This part joins the left boom of a twin-boom drone to the underside of its wing.

Datum: the boom's axis; x forward, y outboard, z up.

- Boom: 22 mm tube, to be gripped without slipping or turning. It has a 3.1 mm hole on top at x = 3, and a 24 x 10 mm cable slot on top at x = -97, whose 26 x 12 mm liner stands 1 mm proud of the tube.
- Wing above: from x = -5 to -186, lower skin at z = 14 at x = -58, sloping down outboard by 13.6 degrees. A strap over it is held by M3 screws from above at x = 3 and -197.
- The wing panel slides in from outboard, starting at y = 8, and must not scrape.
- A 15-way connector, flange 39.2 x 12.5 mm, screws 33.3 mm apart, sits at x = -97 with the flange's back at z = 16.5. It mates as the boom is lifted to the wing; its nose is 6 mm long. The wing's lower skin, at about z = 15 here, has a 40.4 x 13.7 mm recess for the connector and its seat. The wing has a 4.3 mm guide hole at x = -127, y = -6.
- Load: 29 N of thrust upward at x = 268, which pulls the rear screw with about 40 N.
- 100 a year.

The top must match a sloping aerofoil and the bottom a tube, so the saddle is sintered in PA12, which needs no tool for either.

It is 231 mm long, enough to hold both strap screws, and 28 mm wide. The bore is 22.05 mm with a 1 mm slit below. Two ears with M2.5 screws, 130 mm apart, close the slit and grip the boom. The front strap screw runs on through its insert into the boom's hole, so the tube can't turn.

The upper face follows the wing's skin with 0.05 mm of clearance and flares away outboard, so the panel slides in freely. A 4 mm peg reaches 9 mm into the wing. That is longer than the connector's nose, so the peg lines things up before the contacts meet.

A solid block would waste powder and weight. Five pockets leave 1.3 mm walls, with full sections at the screws, ears and connector.

The model, in build123d:

```python
"""Saddle left."""

from functools import cache
from math import cos, hypot, pi
from build123d import *

ADD, CUT, KEEP = Mode.ADD, Mode.SUBTRACT, Mode.INTERSECT
X, Y, Z = Vector(1, 0, 0), Vector(0, 1, 0), Vector(0, 0, 1)
PLAY = 0.3
SEAT_GAP = 0.05
INSERT_D = 4
SMALL_INSERT_D = 3
SMALL_INSERT_HOLE = 3.7
DSUB_FLANGE = (39.2, 12.5, 0.8)
DSUB_BACK = (27.5, 10.7, 4.3)
DSUB_HOLES = 33.3
WING_ROWS = [(0, -24, -224, 57), (112, -22, -217, 49), (828, 82, -31, -124), (900, 62, -44, -97)]
WING_BLENDS = (40, 16, 22)
WING_FOIL = (0.13, 0.04, 0.02)  # thickness, camber and trailing edge drop, as shares of the chord
TRAILING_EDGE = 1.0
ROOT_Y = 238
TIP_Y = 770
SPAR_SHARE = 0.3
MOUTH_GAPS = (0.5, 1.3)  # the panel slides in between saddle and strap
BOOM_Y = 230
BOOM_D = 22
WING_SLOT_X = -97
SLOT_W = 10
DSUB_Z = 16.5  # over the wing slot: the boom plugs in as it is hung
SADDLE_X, SADDLE_W, SADDLE_Z, SADDLE_R, SADDLE_END_R = (-207, 24), 28, (-13, 18), 10, 6
FLUTE_Z, FLUTE_R, FLUTE_DEPTH = 4, 9, 1
SADDLE_WALL, SADDLE_POCKETS = 1.3, ((-190, -179), (-161, -133), (-75, -49), (-31, -4), (10, 19))
STRAP_SCREWS = (3, -197)
PEG_AT, PEG_D, PEG_L = (-127, 224), 4, 9
EAR_X, EAR_L, EAR_W, EAR_Z, EAR_LOW, SLIT = (-40, -170), 16, 10, -14.4, -17.8, 1


def frame(origin, way, across=None):
    """A place with its z along way."""
    return Location(Plane(origin, x_dir=across, z_dir=way))


def block(xs, ys, zs, mode=ADD, at=Location()):
    with Locations(at * Pos(sum(xs) / 2, sum(ys) / 2, sum(zs) / 2)):
        Box(*(abs(b - a) for a, b in (xs, ys, zs)), mode=mode)


def boss(start, way, d, length, mode=ADD, at=Location()):
    with Locations(at * frame(start, way)):
        Cylinder(d / 2, length, align=(Align.CENTER, Align.CENTER, Align.MIN), mode=mode)


def hole(start, way, d, depth, at=Location()):
    boss(start, way, d, depth, CUT, at)


def outline(corners):
    """A face through corners (u, v) or (u, v, radius)."""
    area = sum(a[0] * b[1] - b[0] * a[1] for a, b in zip(corners, corners[1:] + corners[:1]))
    face = Face(Wire.make_polygon([c[:2] for c in (corners if area > 0 else corners[::-1])]))
    for c in corners:
        if len(c) > 2:
            face = face.fillet_2d(c[2], [face.vertices().sort_by_distance((*c[:2], 0))[0]])
    return face


def plate(us, vs, radius):
    return outline([(us[0], vs[0], radius), (us[1], vs[0], radius), (us[1], vs[1], radius), (us[0], vs[1], radius)])


def prism(face, axis, span, mode=ADD, at=Location()):
    """Extrudes a face drawn in (y, z), (x, z) or (x, y) along "x", "y" or "z"."""
    plane, way = {"x": (Plane.YZ, X), "y": (Plane.XZ, Y), "z": (Plane.XY, Z)}[axis]
    start = at * Pos(way * min(span)) * Location(plane) * face
    extrude(start, amount=abs(span[1] - span[0]), dir=turned(at, way), mode=mode)


def turned(place, way):
    return (place * Pos(way)).position - place.position


def around(middle, size):
    return (middle - size / 2, middle + size / 2)


def about(origin, piece):
    """A piece drawn in the aircraft's frame, about an origin of its own."""
    with BuildPart() as own:
        add(origin.inverse() * piece)
    return own.part


def blended(rows, s, blends):
    """The row at s, on straight lines with rounded corners."""
    out = []
    for column in range(1, len(rows[0])):
        value, last = rows[0][column], 0
        for a, b, w in zip(rows, rows[1:], blends):
            slope, d = (b[column] - a[column]) / (b[0] - a[0]), abs(s) - a[0]
            ramp = d if d >= w else (d * d + w * w) / (2 * w) if a[0] == 0 else max(d + w, 0) ** 2 / (4 * w)
            value, last = value + (slope - last) * ramp, slope
        out.append(value)
    return out


def foil_height(u, chord, foil, side, wall=0):
    """A NACA four-digit section at share u: its upper (1), mean (0) or lower (-1) line, or the line a wall inside it."""
    thick, camber, drop = foil
    half = 5 * thick * chord * (0.2969 * u**0.5 - 0.126 * u - 0.3516 * u**2 + 0.2843 * u**3 - 0.1036 * u**4) + TRAILING_EDGE / 2 * u
    mean = chord * (camber * ((0.8 * u - u * u) / 0.16 if u < 0.4 else (0.2 + 0.8 * u - u * u) / 0.36) - drop * u)
    height = mean + side * half
    if wall:
        height -= side * wall * hypot(1, (foil_height(u + 0.001, chord, foil, side) - height) / (0.001 * chord))
    return height


def foil_wire(plane, chord, foil, wall=0):
    def line(shares, side):
        return [plane.from_local_coords((-u * chord, foil_height(u, chord, foil, side, wall))) for u in shares]

    def spline(points):
        return Edge.make_spline(points, parameters=list(range(len(points))))

    def narrow(wide, end):
        for _ in range(20):
            u = (wide + end) / 2
            wide, end = (u, end) if foil_height(u, chord, foil, 1, wall) - foil_height(u, chord, foil, -1, wall) > 1.2 else (wide, u)
        return wide

    spread = [1 - cos(k * pi / 24) for k in range(13)]
    if not wall:
        points = line(spread[::-1], 1) + line(spread[1:], -1)
        return Wire([spline(points), Edge.make_line(points[-1], points[0])])
    first, last = max(narrow(0.3, 0), 2 * wall / chord), narrow(0.3, 1)  # the leading edge has twice the wall
    shares = [first + (last - first) * u for u in spread]
    top, bottom = line(shares[::-1], 1), line(shares, -1)
    return Wire([spline(top), Edge.make_line(top[-1], bottom[0]), spline(bottom), Edge.make_line(bottom[-1], top[0])])


def wing_point(share, y, side=0):
    lead, trail, z = blended(WING_ROWS, y, WING_BLENDS)
    return Vector(lead - share * (lead - trail), y, z + foil_height(share, lead - trail, WING_FOIL, side))


def wing_z(x, y, side=0):
    lead, trail, _ = blended(WING_ROWS, y, WING_BLENDS)
    return wing_point((lead - x) / (lead - trail), y, side).Z


@cache
def wing_body(y0, y1, steps=1, wall=0):
    sections = []
    for k in range(steps + 1):
        y = y0 + (y1 - y0) * k / steps
        lead, trail, z = blended(WING_ROWS, y, WING_BLENDS)
        sections.append(foil_wire(Plane((lead, y, z), x_dir=X, z_dir=-Y), lead - trail, WING_FOIL, wall))
    return Solid.make_loft(sections)


def wing_shadow(y0, y1, way, steps=1):
    """All that lies above (1) or below (-1) the wing's chords."""
    sections = []
    for y in (y0 + (y1 - y0) * k / steps for k in range(steps + 1)):
        lead, trail = wing_point(0, y) + X * PLAY, wing_point(1, y) - X * PLAY
        sections.append(Wire.make_polygon([lead, trail, trail + Z * 60 * way, lead + Z * 60 * way]))
    return Solid.make_loft(sections)


SPAR_ENDS = [wing_point(SPAR_SHARE, y) for y in (ROOT_Y, TIP_Y)]
SPAR_WAY = (SPAR_ENDS[1] - SPAR_ENDS[0]).normalized()
BOOM_AT = Pos(0, BOOM_Y, 0)


def dsub_block(size, grow, zs, mode, side=1):
    block(around(WING_SLOT_X, size[0] + 2 * grow), around(side * BOOM_Y, size[1] + 2 * grow), zs, mode)


SADDLE_Y = around(BOOM_Y, SADDLE_W)
UNDER_STRAP = around(BOOM_Y, SADDLE_W + 10)


def panel_mouth(side):
    """The way of the panel's root along its spar, flared outward: its upper (1) or lower (-1) face, and all on the other side."""
    sections = []
    for y, gap in zip((ROOT_Y - PLAY, SADDLE_Y[1] + 1), MOUTH_GAPS):
        shift = SPAR_WAY * (y - ROOT_Y) / SPAR_WAY.Y + Z * side * gap
        points = [wing_point(u, ROOT_Y, side) + shift + X * gap * (1 - 2 * u) for u in (1 - cos(k * pi / 24) for k in range(13))]
        sides = Wire.make_polygon([points[-1], points[-1] - Z * side * 40, points[0] - Z * side * 40, points[0]], close=False)
        sections.append(Wire([Edge.make_spline(points, parameters=list(range(len(points)))), *sides.edges()]))
    return Solid.make_loft(sections)


def round_ends():
    prism(plate((SADDLE_X[0] - 0.1, SADDLE_X[1] + 0.1), around(BOOM_Y, SADDLE_W + 0.4), SADDLE_END_R), "z", (-60, 60), KEEP)


@cache
def make_saddle_left():
    (y0, y1), (z0, z1) = SADDLE_Y, SADDLE_Z
    with BuildPart() as saddle:
        prism(outline([(y0, z0, SADDLE_R), (y1, z0, SADDLE_R), (y1, z1), (y0, z1)]), "x", SADDLE_X)
        chamfer([e for face in saddle.faces().filter_by(Axis.X) for e in face.edges() if e.center().Z < z1 - 0.1], 1)
        round_ends()
        for y in around(BOOM_Y, SADDLE_W + 2 * (FLUTE_R - FLUTE_DEPTH)):
            hole((SADDLE_X[0], y, FLUTE_Z), X, 2 * FLUTE_R, 300)
        add(Pos(0, 0, -SEAT_GAP) * wing_body(*UNDER_STRAP), mode=CUT)
        add(wing_shadow(*UNDER_STRAP, 1), mode=CUT)
        add(panel_mouth(-1), mode=CUT)
        (p0, p1), floor = around(BOOM_Y, SADDLE_W - 2 * (SADDLE_WALL + FLUTE_DEPTH)), z0 + SADDLE_WALL
        for xs in SADDLE_POCKETS:
            prism(outline([(p0, floor, SADDLE_R - SADDLE_WALL), (p1, floor, SADDLE_R - SADDLE_WALL), (p1, 30), (p0, 30)]), "x", xs, CUT)
        peg_top = wing_z(*PEG_AT, -1) + PEG_L  # it finds the wing before the plug does
        boss((*PEG_AT, 9), Z, PEG_D, peg_top - 11)
        with Locations((*PEG_AT, peg_top - 1)):
            Cone(PEG_D / 2, PEG_D / 4, 2)
        dsub_block(DSUB_FLANGE, 0, (9, DSUB_Z), ADD)
        dsub_block(DSUB_FLANGE, PLAY, (DSUB_Z, 30), CUT)
        for x in around(WING_SLOT_X, DSUB_HOLES):
            hole((x, BOOM_Y, DSUB_Z), -Z, SMALL_INSERT_D, SMALL_INSERT_HOLE)
        for x in EAR_X:
            prism(plate(around(x, EAR_L), (EAR_LOW, z0 + 4), 3), "y", around(BOOM_Y, EAR_W))
            hole((x, BOOM_Y, EAR_Z), Y, 2.8, EAR_W)
            hole((x, BOOM_Y + EAR_W / 2, EAR_Z), Y, 5, 10)
            hole((x, BOOM_Y, EAR_Z), -Y, INSERT_D - 0.5, 2 * EAR_W)
        hole((SADDLE_X[0], BOOM_Y, 0), X, BOOM_D + SEAT_GAP, 300)
        block(SADDLE_X, around(BOOM_Y, SLIT), (-30, 0), CUT)
        dsub_block((DSUB_BACK[0], SLOT_W + 2.3), PLAY, (0, 30), CUT)
        for x in STRAP_SCREWS:
            hole((x, BOOM_Y, z1), -Z, INSERT_D, 10)
    return about(BOOM_AT, saddle.part)


result = make_saddle_left()
```
